We need the tube that holds a servo motor together and sheds about 260 W, partly into 40 °C air and partly through the flange at its front. Measure from its front end, on the shaft axis; the rear end is at 159 mm.

A steel stator stack, 165.25 mm outside, sits from 39 to 119 mm and must resist 48 N m at 100 °C. Each end takes a 168.96 mm spigot, 5 mm long, with a 1.5 mm O-ring, and four M8 screws on a 186 mm circle at 30° and every 90° (anticlockwise from the right, seen from the rear), entering 14 to 15.5 mm. M12 cap screws with 18 mm heads sit at the corners on a 200 mm circle and are tightened from behind.

On top, 90 mm above the axis, a 41.5 mm square pedestal is centred at 133 mm, with four M4 screws on a 32 mm square entering 5 mm. Its gasket's 31.9 mm opening must surround a 13 mm lead bush and an M4 earth screw. It gets hosed. 5,000 a year.

Stack, ribs and corner clearance all run lengthwise, so one extruded section in 6063-T6 does the work, sawn to 159 mm and bored from both ends.

The stator bore is 165 mm, which gives 0.25 mm of interference. At 160 °C the bore grows by about 0.54 mm and the stack drops in. At 100 °C about 0.1 mm of grip is left, so no key is needed. Cold hoop stress is 105 MPa. Behind the stack the bore stays at 163 mm, and that step is the stop.

Both flanks and the underside have 14 ribs each, at 8.4 mm pitch. The grooves are 3 to 16 mm deep and stay shallow over the M8 threads. The corners are recessed to 88 mm radius for the M12 heads.

Registers of 169 mm, 5.5 mm deep, take the spigots, with a lead-in for the O-rings. The top keeps a flat 70 mm wide. The pedestal's M4 holes stop at 7.2 mm, so water can't follow them inside. The lead hole and earth thread do go through, but within the gasket.

CAD program (CadQuery, mm):

```python
"""Housing, drawn as seen from the rear: Y is up, and Z runs rearward along the shaft axis.

The front end lies at Z = 18, so take 18 off each Z to measure from there.
"""

from math import cos, hypot, radians, sin, sqrt
import cadquery as cq

FRAME = 180
FLANGE_T = 18
MOUNT_ANGLE = 45
TIE_R, TIE_ANGLE, TIE_SCREW = 93, 30, 8
LEAD_IN = 0.5
TAP_DRILL = {3: 2.5, 4: 3.3, 5: 4.2, 8: 6.8}
HOUSING_END = 177
SIDE_W, WALL_R, RECESS_R = 112, 87, 88
RIBS, RIB_PITCH, RIB_T, RIB_DEPTH = 14, 8.4, 2.8, 16
LAND_W, TOP_GROOVES, TOP_PITCH, TOP_GROOVE_W = 70, 3, 6.8, 4.8
SERRATIONS, SERRATION_FROM, SERRATION_PITCH, SERRATION_R = 6, 73, 2.3, 0.6
BEADS, BEAD_STEP, BEAD_W, BEAD_H = 3, 2.8, 3.2, 1
BORE_D, EXTRUDED_BORE_D, REGISTER_D, REGISTER_DEPTH = 165, 163, 169, 5.5
TIE_TAP, TIE_DRILL, LAND_TAP, LAND_DRILL = 19, 23, 6.1, 7.2
LEAD_HOLE_D = 13
LEAD_HOLE_Z = 159
EARTH_AT, EARTH_SCREW = (-5, 142), 4  # x and z on the top land
STACK_Z = 57
STACK_L = 80
POWER, POWER_Z = dict(spacing=32, screw=4), 151
STACK_END = STACK_Z + STACK_L
LENGTH = HOUSING_END - FLANGE_T


def polar(r, angle):
    return r * cos(radians(angle)), r * sin(radians(angle))


def revolved(points):
    """Solid of revolution about the shaft axis, from its half section in (r, z)."""
    return cq.Workplane("XZ").polyline(points).close().revolve(360, (0, 0, 0), (0, 1, 0))


def on_top(y, z):
    """A workplane that looks up, on the motor's centre line."""
    return cq.Workplane(cq.Plane(origin=(0, y, z), xDir=(1, 0, 0), normal=(0, 1, 0)))


def register(r, mouth, way):
    """Outline of the bore that takes a spigot, with a lead-in for the O-ring."""
    return [(r + LEAD_IN, mouth), (r, mouth + way * 2 * LEAD_IN), (r, mouth + way * REGISTER_DEPTH)]


def front(x=0):
    """A workplane on the front end."""
    return cq.Workplane("XY", origin=(x, 0, FLANGE_T))


def rounded_bar(length, width, radius):
    """A bar as long as the housing, with its long edges rounded."""
    bar = front().box(length, width, LENGTH, centered=(True, True, False))
    return bar.edges("|Z").fillet(radius).val()


def turned(angle, x, y=0):
    """The place (x, y), turned about the shaft axis."""
    return cq.Location((0, 0, 0), (0, 0, 1), angle) * cq.Location((x, y, 0))


def body_blank():
    """The extrusion's body: a square with its corners recessed for the mounting bolts."""
    return (
        front().rect(FRAME, SIDE_W).extrude(LENGTH)
        .union(front().rect(SIDE_W, FRAME).extrude(LENGTH))
        .union(front().circle(RECESS_R).extrude(LENGTH))
        .edges("|Z").filter(lambda e: hypot(e.Center().x, e.Center().y) > RECESS_R + 1).fillet(1)
        .edges("|Z").filter(lambda e: hypot(e.Center().x, e.Center().y) < RECESS_R + 1).fillet(1.5)
    )


def groove_floor(offset, width):
    """How far from the axis a groove's floor lies: on the wall, but shallow over a screw."""
    if abs(offset - polar(TIE_R, TIE_ANGLE)[1]) < width / 2 + TIE_SCREW / 2 + 2:
        return WALL_R
    return max(sqrt(WALL_R**2 - offset**2), FRAME / 2 - RIB_DEPTH)


def housing_extrusion():
    side = [((k - (RIBS - 2) / 2) * RIB_PITCH, RIB_PITCH - RIB_T) for k in range(RIBS - 1)]
    top = [(way * (LAND_W / 2 + TOP_GROOVE_W / 2 + k * TOP_PITCH), TOP_GROOVE_W) for way in (1, -1) for k in range(TOP_GROOVES)]
    grooves = [
        rounded_bar(2 * RIB_DEPTH, width, 1.8).moved(turned(turn, groove_floor(offset, width) + RIB_DEPTH, offset))
        for turn, row in ((0, side), (90, top), (180, side), (270, side))
        for offset, width in row
    ]
    body = body_blank().cut(cq.Workplane(obj=cq.Compound.makeCompound(grooves)))

    serrations = (
        front(SERRATION_FROM + (SERRATIONS - 1) * SERRATION_PITCH / 2)
        .rarray(SERRATION_PITCH, SIDE_W, SERRATIONS, 2)
        .circle(SERRATION_R)
        .extrude(LENGTH)
    )
    for turn in (0, 90, 180, 270):
        body = body.cut(serrations.rotate((0, 0, 0), (0, 0, 1), turn))

    bead = rounded_bar(2 * BEAD_H, BEAD_W, 0.5)
    beads = [
        bead.moved(turned(MOUNT_ANGLE + 90 * corner + (k - (BEADS - 1) / 2) * BEAD_STEP, RECESS_R))
        for corner in range(4)
        for k in range(BEADS)
    ]
    body = body.union(cq.Workplane(obj=cq.Compound.makeCompound(beads)))
    return body.cut(front().circle(EXTRUDED_BORE_D / 2).extrude(LENGTH))


def stator_seat():
    r, mouth = BORE_D / 2, FLANGE_T + REGISTER_DEPTH
    return [(r + LEAD_IN, mouth), (r, mouth + 2 * LEAD_IN), (r, STACK_END)]


housing = housing_extrusion()
# Registers and stator seat
housing = housing.cut(revolved([(0, FLANGE_T), *register(REGISTER_D / 2, FLANGE_T, 1), *stator_seat(), (0, STACK_END)]))
housing = housing.cut(revolved([(0, HOUSING_END), *register(REGISTER_D / 2, HOUSING_END, -1), (0, HOUSING_END - REGISTER_DEPTH)]))
for z, way, angle in ((FLANGE_T, -1, -TIE_ANGLE), (HOUSING_END, 1, TIE_ANGLE)):
    end = cq.Workplane(cq.Plane(origin=(0, 0, z), xDir=(1, 0, 0), normal=(0, 0, way)))
    housing = (
        housing.copyWorkplane(end)
        .polarArray(TIE_R, angle, 360, 4)
        .cboreHole(TAP_DRILL[TIE_SCREW], TIE_SCREW, TIE_TAP, TIE_DRILL)
    )
# Under the power pedestal: blind holes for its screws, and inside its gasket the lead hole and the earth screw
housing = (
    housing.copyWorkplane(on_top(FRAME / 2, POWER_Z))
    .rarray(POWER["spacing"], POWER["spacing"], 2, 2)
    .cboreHole(TAP_DRILL[POWER["screw"]], POWER["screw"], LAND_TAP, LAND_DRILL)
    .copyWorkplane(on_top(FRAME / 2, LEAD_HOLE_Z))
    .pushPoints([(0, 0)])
    .hole(LEAD_HOLE_D, RIB_DEPTH)
    .copyWorkplane(on_top(FRAME / 2, EARTH_AT[1]))
    .pushPoints([(EARTH_AT[0], 0)])
    .hole(EARTH_SCREW, RIB_DEPTH)
)

result = housing
```
